- Gives a desk arm's front screw a solid thread in a hollow frame post. One per post, 120 a year.
- Post: stainless tube, 25 mm through in the screw's direction and 40 mm across, wall 2. The screw lies in the middle of the 40 mm face. The post's holes are cut to suit this part.
- The arm, 12 mm thick, lies flat on the post's inner face. Its M6 × 25 screw comes through it from inside the cabinet.
- A flat cover panel lies on the post's outer face, so nothing may stand out there.
- The part is put in from the inner side.
- Load: 1.3 kN downward from the arm, when someone leans on the desk's front corner.
- The inside of the post cannot be reached.

An M6 thread cut in a 2 mm wall would have two turns, and the wall would give as the arm pulls. The boss instead passes through the whole post and is welded to both walls.

It is turned from 304 bar, 12 mm in diameter and 25 long, exactly the post's width. Its welds are dressed flush, so that arm and cover panel lie flat. The outer end has a 0.4 mm chamfer to lead it through the two holes.

The M6 thread runs right through and is cut after welding, so that heat cannot distort it. The screw reaches 25 − 12 = 13 mm into it, more than twice its diameter.

At 12 mm there are 3 mm of metal round the thread. The arm's load acts in the middle of its thickness, 6 mm off the post's inner face, so the inner wall takes 1300 × 30 / 23 = 1.7 kN. Its bearing stress is 1700 / (12 × 2) = 71 MPa, below the 205 MPa yield of 304.

CAD program (CadQuery, mm):

```python
"""Arm boss."""

import cadquery as cq

TUBE_W = 25
ARM_SCREW_D = 6
BOSS_D = 12
LEAD_IN = 0.4

boss = (
    cq.Workplane("XY")
    .circle(BOSS_D / 2)
    .extrude(TUBE_W)
    .faces(">Z")
    .edges()
    .chamfer(LEAD_IN)
    .faces(">Z")
    .workplane()
    .hole(ARM_SCREW_D)
)

result = boss
```
